Fixed foot of a six-axis arm, 40 a year. Heights are from its underside, distances from the vertical turning axis.

- Stand: four M12 on a 180 mm square; two 6 mm dowels 140 mm apart, 95 mm in front.
- Reducer: fixed hub at height 158, pilot 100 x 2 mm, eight M6 on 82 mm from below. Its pulley, 67 mm across, goes in with it from above.
- Turning link: enters from above height 215; its stop lug sweeps radius 107 down to height 195.
- Stop pin: 16 mm, 98 mm behind, from height 152 up.
- Zeroing: a two-pin gauge spans the seam to the turning link, behind; its 4 mm hole here is at height 208, 5 mm deep.
- Motor: upright, 60 mm square, 135 mm behind, flange at 122, lower end at 8. Its plate takes four M5 from below at 126: two 41 mm behind, ±47 across; two 66 behind, ±43 across. A 3 mm soft pad cools one side.
- Closing plates: 134 x 192 mm, 200 mm behind, with six M4, ±60 across at heights 10 and 100 and ±56 at 181; 202 mm round, underneath, with six M4 on 192 mm, at 30, 90 and 130 degrees to each side of the front.
- Loads: 300 Nm tilting, 200 Nm turning, 2 kN on the pin.
- Indoors, leather dust.

This is a hollow housing with a drive inside, needed 40 times a year. Sand casting in A356 gives that shape for the price of a pattern and core box. Faces that mate get 2 mm of stock and are milled.

A 12 mm floor at height 158 carries the reducer, with a 70 mm hole for the pulley and screw heads sunk 4 mm from below. Above it the throat has a radius of 110 mm, so the stop lug clears it by 3 mm. A 36 mm boss holds the stop pin 30 mm deep.

The foot is 210 mm square and 16 mm thick. Its corners put the M12 bolts outside the round body. Tilting toward a side pulls two of them with 300 Nm / 0.18 m / 2 = 833 N each. The arm also tilts the foot toward a corner, where one bolt takes up to 300 Nm / 0.255 m = 1.18 kN.

A box behind the body houses the motor. Four bosses under the reducer's floor take the motor's plate. A milled land stands 2.3 mm from the motor, which squeezes the 3 mm pad.

A sand casting can be out by 1 mm or more, which is too much for raw faces in two places. The motor ends only 1 mm above the box's floor at height 7. So a trough 80 mm wide lowers the floor to height 5, from 105 mm behind on and out through the rear opening, where the motor comes in: that leaves it 3 mm. The pulley, 67.3 mm across, has only 1.3 mm all round in its hole. So the hole is cast at 66 mm and bored to 70 together with the pilot.

The part in build123d (millimetres):

```python
"""Base. Motor 1 is the one in it; the other motors and the forks belong to other parts of the arm."""

import math
from collections import namedtuple
from build123d import *

SHOULDER_Z = 399
LOWER_L = 350
FOREARM_L = 351
DRAFT = math.tan(math.radians(1.5))
STOCK = 2
LEAD_IN = 0.5
DOWEL_RUN = 1  # the slot for the second dowel of a pair is this much longer than wide, toward the first
X, Y, Z = Vector(1, 0, 0), Vector(0, 1, 0), Vector(0, 0, 1)
BASE_PROFILE, BASE_COLLAR = [(103, 12), (113, 105), (122, 222)], [(119, 198), (123, 201), (123, 222), (119, 222)]
HUB_X = 57
BARREL_X = 68
TILT_X = 31


def right(x, y=0, z=0):
    return Plane((x, y, z), (0, 1, 0), (1, 0, 0))


def left(x, y=0, z=0):
    return Plane((-x, y, z), (0, -1, 0), (-1, 0, 0))


def front(y, z=0, x=0):
    return Plane((x, -y, z), (1, 0, 0), (0, -1, 0))


def rear(y, z=0, x=0):
    return Plane((x, y, z), (-1, 0, 0), (0, 1, 0))


def top(z, y=0, x=0):
    return Plane((x, y, z), (1, 0, 0), (0, 0, 1))


def under(z, y=0, x=0):
    return Plane((x, y, z), (1, 0, 0), (0, 0, -1))


def at_angles(pcd, angles):
    return [(pcd / 2 * math.cos(math.radians(a)), pcd / 2 * math.sin(math.radians(a))) for a in angles]


def ring(pcd, count, start=90):
    return at_angles(pcd, [start + 360 * k / count for k in range(count)])


def mirrored(half):
    return [*half, *[(-u, v) for u, v in reversed(half)]]


def square(u, v):
    return mirrored([(u, -v), (u, v)])


def grown(box, by):
    return box[0] - by, box[1] + by, box[2] - by, box[3] + by


Reducer = namedtuple("Reducer", "size d body cap hub seat back length bolts screw hub_bolts hub_screw thread grams hub_pins", defaults=((),))
SIZE_32 = Reducer(32, 142, 122, 110, 100, 22, 32, 50, ring(132, 12, 15), 5, ring(82, 8), 6, 12, 3300)
PILOT_L = 2
Motor = namedtuple("Motor", "watts torque side pilot bolts screw shaft reach stator brake resolver grams rpm")
W600 = Motor(600, 1.91, 60, 50, ring(70, 4, 45), 5, 14, 7, 90, 28, 22, 2200, 6500)
W400 = W600._replace(watts=400, torque=1.27, stator=64, grams=1700)
W100 = Motor(100, 0.32, 40, 30, ring(46, 2, 45), 4, 8, 12.5, 54, 20, 14, 600, 6500)
W50 = W100._replace(watts=50, torque=0.16, reach=15, stator=42, grams=480, rpm=8000)
MOTORS = {1: W400, 2: W600, 3: W400, 4: W100, 5: W100, 6: W50}
MOTOR_FACES = {1: top(122, 135), 2: right(97, 12, 277), 3: right(81, 26, 184.6), 4: front(28, -11.3),
               5: Plane((39, -241, 0), (0, 0, 1), (1, 0, 0)), 6: Plane((0, 0, -40), (0, 1, 0), (0, 0, -1))}
MotorPlate = namedtuple("MotorPlate", "motor t corners slots screw")
MOTOR_PLATES = {"Base motor plate": MotorPlate(W400, 4, mirrored([(34, 33), (34, -30), (55, -60), (55, -104), (39, -104), (30, -80)]), mirrored([(43, -69), (47, -94)]), 5),
                "Pitch motor plate": MotorPlate(W400, 4, mirrored([(32, 48), (32, -31)]), [(-22, 40), (0, 40), (22, 40)], 5),
                "Roll motor plate": MotorPlate(W100, 3, mirrored([(22, -22), (22, 14), (35.5, 28), (35.5, 46), (24, 46), (14, 29)]), mirrored([(30.5, 38)]), 4),
                "Wrist motor plate": MotorPlate(W100, 3, mirrored([(22, 37), (22, -22)]), mirrored([(14, 29)]), 4)}
PLATE_OF = {1: "Base motor plate", 2: "Pitch motor plate", 3: "Pitch motor plate", 4: "Roll motor plate", 5: "Wrist motor plate"}
COOLING_PADS = {"Cooling pad": (-20, 20, -20, 20), "Small cooling pad": (-15, 15, -10, 10)}
COOLING_GAP = 2.3
COOLED_SIDE, PAD_OF = {1: 180, 2: 0, 3: 180, 4: 0}, {**dict.fromkeys((1, 2, 3), "Cooling pad"), 4: "Small cooling pad"}
LAND_RUN, LAND_RELIEF = 7, 1.7  # in a fork the land runs on into the motor's wall, and stands proud of a web that spreads its heat
MOTOR_BOSSES = {1: 16, 4: 12}  # diameter of the cast bosses that carry the motor plate
Bearing = namedtuple("Bearing", "name bore d width shoulder grams")
Fork = namedtuple("Fork", "skin y z seat seam inside half bearing bore flange_t bolts screw cover_bolts cover_screw")
FORKS = {2: Fork("swing", 0, SHOULDER_Z, 77, 104, 45, HUB_X, Bearing("6816", 80, 100, 10, 95, 160), 64, 6, ring(116, 6), 5, mirrored([(45, 65), (74, -33), (62, -153)]), 4),
         3: Fork("lower arm", 0, LOWER_L, 81, 87, 41, BARREL_X, Bearing("6812", 60, 78, 10, 74, 105), 48, 5, ring(92, 4, 45), 4,
                 [(-32, 55), (32, 55), (-55, -47), (65, -52), (-23, -131), (74, -135), (-18, -182), (68, -178)], 4),
         5: Fork("forearm", -FOREARM_L, 0, 39, 46, 22, TILT_X, Bearing("6707", 35, 44, 5, 41, 15), 27, 3, ring(55, 4, 45), 3,
                 [(-34, 20), (-34, -20), (51, 36), (51, -36), (148, 32), (148, -32)], 3)}
GAUGE_D = 4
GAUGE_DEPTH = 5
FOOT, FOOT_T, FOOT_BOLTS, FOOT_PINS = 210, 16, square(90, 90), mirrored([(70, -95)])
BASE_H, BASE_DECK, BASE_DECK_T, HUB_SCREWS_SUNK = 215, 158, 12, 4
PULLEY_HOLE_D = 70  # bored, because the pulley has only 1.3 mm all round in it
BASE_THROAT_R = 110  # leaves the wall under the collar as thick as the collar that it feeds
BOX_X, BOX_Y, BOX_H, BOX_R = 68, 200, 196, 22  # motor box behind the base
STOP_AT = top(182, 98)
STOP_BOSS_D = 36
STOP_PIN = (16, 60)
STOP_PIN_DEPTH = 30
DOG_R = 45.5
TRACK_ANGLE = 144
BOTTOM_D = 202
BOTTOM_Z = 5
BOTTOM_BOLTS = at_angles(192, (0, 60, 120, 180, 220, 320))
PLATE_BOLTS = mirrored([(60, 10), (60, 100), (56, 181)])


def turned(profile, plane=Plane.XY):
    """A profile of (radius, height), revolved about the plane's normal."""
    with BuildPart() as part:
        with BuildSketch(Plane(plane.origin, plane.x_dir, -plane.y_dir)):
            with BuildLine():
                Polyline(*profile, close=True)
            make_face()
        revolve(axis=Axis(plane.origin, plane.z_dir))
    return part.part


def rod(plane, d, z0, z1, points=((0, 0),)):
    """Cylinders square to the plane, one at each point."""
    return [Solid.make_cylinder(d / 2, z1 - z0, Plane(plane.from_local_coords((u, v, z0)), plane.x_dir, plane.z_dir)) for u, v in points]


def oblong(plane, box, r=0):
    """The face of box = (u0, u1, v0, v1) on the plane, with corners of radius r."""
    u0, u1, v0, v1 = box
    with BuildSketch(plane) as outline:
        with Locations(((u0 + u1) / 2, (v0 + v1) / 2)):
            RectangleRounded(u1 - u0, v1 - v0, r) if r else Rectangle(u1 - u0, v1 - v0)
    return outline.sketch.face()


def block(plane, box, z0, z1, r=0):
    return Solid.extrude(oblong(plane.offset(z0), box, r), plane.z_dir * (z1 - z0))


def drafted(plane, box, reach, way, r=0):
    """A block that reaches to both sides of a parting plane: way -1 narrows from it (metal), way 1 widens (a gap)."""
    far = grown(box, way * reach * DRAFT)
    return Solid.make_loft([oblong(plane.offset(z), b, r).outer_wire() for z, b in ((-reach, far), (0, box), (reach, far))], ruled=True)


def arc_slot(plane, angle, width):
    """The face of a curved groove; this part has none."""
    with BuildSketch(plane) as shape:
        with BuildLine(mode=Mode.PRIVATE) as middle:
            CenterArc((0, 0), DOG_R, -90 - angle, 2 * angle)
        SlotArc(middle.wire(), width)
    return shape.sketch.face()


def beyond(face, box, pull):
    """What a pattern leaves off over a machined face or a core print: stock and a drafted ridge stay. box: (u0, u1, v0, v1) on the face; the parting runs through its origin."""
    across = abs(face.x_dir.dot(pull)) > 0.5
    (a, b), (c, d) = (box[:2], box[2:]) if across else (box[2:], box[:2])
    ridge = STOCK + max(-a, b) * DRAFT
    corners = [(a, ridge + a * DRAFT), (0, ridge), (b, ridge - b * DRAFT), (b, 60), (a, 60)]
    end = Face(Wire.make_polygon([face.from_local_coords((t, c, z) if across else (c, t, z)) for t, z in corners]))
    return Solid.extrude(end, (face.y_dir if across else face.x_dir) * (d - c))


def about(half):
    return -half, half, -half, half


Cut = namedtuple("Cut", "kind plane points size depth above edge")
PITCH = {2.5: 0.45, 3: 0.5, 4: 0.7, 5: 0.8, 6: 1, 8: 1.25, 12: 1.75, 16: 2, 10: 1, 14: 1, 20: 1.5}  # the last three are fine threads
TAP_DRILL = {3: 2.5, 4: 3.3, 5: 4.2, 6: 5, 8: 6.8, 12: 10.2, 16: 14, 10: 9, 14: 13, 20: 18.5}
CLEARANCE = {2.5: 2.9, 3: 3.4, 4: 4.5, 5: 5.5, 6: 6.6, 8: 9, 12: 13.5}
HEAD = {2.5: 4.5, 3: 5.5, 4: 7, 5: 8.5, 6: 10, 8: 13, 12: 18}
DRILL_POINT = math.tan(math.radians(20)) / 2  # length of a 140 degree point, in diameters
CENTRE = [(0, 0)]


def faced(plane, box, above=6):
    return Cut("face", plane, CENTRE, box, 0, above, 0)


def pocket(plane, box, above, r):
    return Cut("pocket", plane, CENTRE, box, 0, above, r)


def recess(plane, d, depth, above=0, points=CENTRE):
    return Cut("recess", plane, points, d, depth, above, 0)


def spot_face(plane, points, d):
    return Cut("spot", plane, points, d, 0, 2 * STOCK, 0)


def seat(plane, d, depth):
    """A fine bore with a lead-in."""
    return Cut("seat", plane, CENTRE, d, depth, 0, LEAD_IN)


def drilled(plane, points, d, depth):
    return Cut("drill", plane, points, d, depth, 0, 0)


def reamed(plane, points, d, depth):
    return Cut("ream", plane, points, d, depth, 0, 0)


def tapped(plane, points, d, depth):
    return Cut("tap", plane, points, d, depth, 0, 0)


def gauge_hole(plane, points=CENTRE):
    return reamed(plane, points, GAUGE_D, GAUGE_DEPTH)


def pilot_hole(cut):
    """Diameter and full-diameter depth of the drill that goes first."""
    if cut.kind == "tap":
        return TAP_DRILL[cut.size], cut.depth + 2 * PITCH[cut.size]
    return (cut.size - 0.2, cut.depth + 0.5) if cut.kind == "ream" else (cut.size, cut.depth)


def swarf(cut):
    """The solids that a feature takes away."""
    if cut.kind in ("face", "pocket"):
        return [block(cut.plane, cut.size, 0, cut.above, cut.edge)]
    r = cut.size / 2
    if cut.kind == "track":
        return [Solid.extrude(arc_slot(cut.plane, TRACK_ANGLE, cut.size), cut.plane.z_dir * -cut.depth)]
    if cut.kind == "slot":
        with BuildSketch(cut.plane) as mouth:
            SlotCenterToCenter(DOWEL_RUN, cut.size)
        return [Solid.extrude(mouth.sketch.face(), cut.plane.z_dir * -cut.depth)]
    if cut.kind in ("recess", "spot"):
        return rod(cut.plane, cut.size, -cut.depth, cut.above, cut.points)
    if cut.kind == "seat":
        profile = list(dict.fromkeys([(0, 0), (r + cut.edge, 0), (r, -cut.edge), (r, -cut.depth), (0, -cut.depth)]))
    else:
        d, deep = pilot_hole(cut)
        step = [(d / 2, -cut.depth), (d / 2, -deep)] if deep > cut.depth else []
        profile = [(0, 0), (r, 0), (r, -cut.depth), *step, (0, -deep - d * DRILL_POINT)]
    tool = turned(profile).solid()
    return [cut.plane.location * Pos(u, v) * tool for u, v in cut.points]


def machine(cuts):
    """Takes the features out of the part that is being built."""
    for cut in cuts:
        add(swarf(cut), mode=Mode.SUBTRACT)


def cooled_face(n):
    """The side of a motor that gives its heat to the casting."""
    return Plane(MOTOR_FACES[n].location * Rot(0, 0, COOLED_SIDE[n]) * Plane((MOTORS[n].side / 2, 0, -32), Z, X).location)


def land_box(n):
    u0, u1, v0, v1 = grown(COOLING_PADS[PAD_OF[n]], 1)
    return u0, u1 + LAND_RUN * (n in FORKS), v0, v1


def cooling_land(n, back, web=None):
    """The land for a cooling pad as cast, back from the motor to the wall. web: how far to each side the metal behind it runs."""
    face, box = cooled_face(n), land_box(n)
    webs = [block(face, (box[0] - 2, box[1] + 1, *web), COOLING_GAP + LAND_RELIEF, back + 1)] if web else []
    return [block(face, box, COOLING_GAP - STOCK, back, 4), *webs]


def cooling_cut(n, spindle):
    """Mills the land with the side of a cutter that comes from that way."""
    face, half, r = cooled_face(n).offset(COOLING_GAP), land_box(n)[3], 10.5
    return pocket(Plane(face.origin - spindle * (half + 2), face.z_dir, spindle), (-2 * r - 1, 0, -half - r, half + r), 2 * half + LAND_RUN + 4, r)


def boss_face(n):
    """Where the plate of motor 1 or 4 lies on its bosses, and their places."""
    face, plate = MOTOR_FACES[n], MOTOR_PLATES[PLATE_OF[n]]
    return Plane(face.offset(plate.t).origin, -face.x_dir, -face.z_dir), plate.slots


def motor_bosses(n):
    face, points = boss_face(n)
    return rod(face, MOTOR_BOSSES[n], -26, STOCK, points)


def base_body():
    with BuildPart() as box:
        add(drafted(right(0), (40, BOX_Y + 4, -4, BOX_H), BOX_X, -1))
        fillet([e for e in box.edges().filter_by(lambda e: e.length > 100) if abs(e.center().X) > BOX_X - 1 and e.center().Z > BOX_H - 5], BOX_R)
    with BuildPart() as body:
        with BuildSketch(Plane.XZ):
            with BuildLine():
                ThreePointArc(*BASE_PROFILE)
                Polyline(BASE_PROFILE[-1], (0, BASE_PROFILE[-1][1]), (0, BASE_PROFILE[0][1]), BASE_PROFILE[0])
            make_face()
        revolve(axis=Axis.Z)
        add(turned(BASE_COLLAR))
        half = FOOT / 2
        steps = [(-half, half - 8, 0), (8 - half, half, 0.2), (0, half + 2.5, 2.7), (half - 8, half, 0.2), (half, half - 8, 0)]
        add(Solid.make_loft([oblong(right(x), (-y, y, -STOCK - more, FOOT_T + 1.5 + more)).outer_wire() for x, y, more in steps], ruled=True))
        add(box.part)
        add(beyond(top(BASE_H), about(124), X), mode=Mode.SUBTRACT)
    return body.part


def base_core():
    floor, hole = BASE_DECK - BASE_DECK_T - STOCK, PULLEY_HOLE_D / 2 - STOCK
    with BuildPart() as core:
        add(turned([(0, -35), (90, -35), (90, 12), (85, 28), (93, 105), (97, floor - 5), (92, floor), (hole, floor), (hole, BASE_DECK + 4),
                    (99, BASE_DECK + 4), (104, BASE_DECK + 9), (BASE_THROAT_R, BASE_H - 31), (BASE_THROAT_R, BASE_H - 18), (115, BASE_H - 11), (115, 250), (0, 250)]))
        add([beyond(face, about(120), X) for face in (top(240), under(-25))], mode=Mode.SUBTRACT)
        add(rod(STOP_AT, STOP_BOSS_D, BASE_DECK - STOP_AT.origin.Z, 0), mode=Mode.SUBTRACT)
        add(block(right(0), (60, BOX_Y - 10, 7, floor - 0.5), 7 - BOX_X, BOX_X - 7, 4))
        add(block(right(0), (105, BOX_Y + 20, 5, 40), -40, 40, 4))  # the motor's trough, from behind the bottom plate's recess out through the rear opening
        add(block(rear(0), (7.5 - BOX_X, BOX_X - 7.5, 100, BOX_H - 9), 122, BOX_Y - 9, 15))
        add(drafted(right(0), (BOX_Y - 16, BOX_Y + 28, 5.5, BOX_H - 18), BOX_X - 9, -1, 4))
        add(cooling_land(1, 40), mode=Mode.SUBTRACT)
        add(rod(rear(BOX_Y), 12, -16, 4, PLATE_BOLTS) + motor_bosses(1), mode=Mode.SUBTRACT)
    return core.part


BASE_CUTS = [faced(under(0), (-108, 108, -BOX_Y - 6, 110)),
             recess(under(0), BOTTOM_D + 1, BOTTOM_Z),
             recess(under(BASE_DECK - BASE_DECK_T), 96, 0, 4),
             recess(under(BASE_DECK - BASE_DECK_T), HEAD[6] + 1, HUB_SCREWS_SUNK, 0, SIZE_32.hub_bolts),
             spot_face(*boss_face(1), MOTOR_BOSSES[1] + 2),
             drilled(under(0), FOOT_BOLTS, CLEARANCE[12], FOOT_T + 4),
             reamed(under(0), [(u, -v) for u, v in FOOT_PINS], 6, 9),
             tapped(under(BOTTOM_Z), BOTTOM_BOLTS, 4, 8),
             faced(top(BASE_H), (-124, 124, -124, 124), 8),
             recess(top(BASE_DECK + PILOT_L), SIZE_32.body + 4, 0, 4),
             seat(top(BASE_DECK + PILOT_L), SIZE_32.hub, PILOT_L),
             recess(top(BASE_DECK), PULLEY_HOLE_D, BASE_DECK_T + 1),
             drilled(top(BASE_DECK), SIZE_32.hub_bolts, CLEARANCE[6], BASE_DECK_T + 1),
             reamed(STOP_AT, CENTRE, STOP_PIN[0], STOP_PIN_DEPTH),
             faced(rear(BOX_Y), (-BOX_X - 2, BOX_X + 2, -2, BOX_H + 2)),
             tapped(rear(BOX_Y), PLATE_BOLTS, 4, 9),
             cooling_cut(1, Y),
             *[pocket(side(79), (u, u + 54, FOOT_T, FOOT_T + 18), 28, 6.5) for side in (right, left) for u in (-122, 68)]]
BASE_JIG_CUTS = [tapped(*boss_face(1), 5, 10), gauge_hole(rear(BASE_COLLAR[1][0], BASE_H - 7))]
body = base_body()
core = base_core()
cuts = BASE_CUTS + BASE_JIG_CUTS

with BuildPart() as part:
    add(body)
    add(core, mode=Mode.SUBTRACT)
    machine(cuts)

result = part.part
```
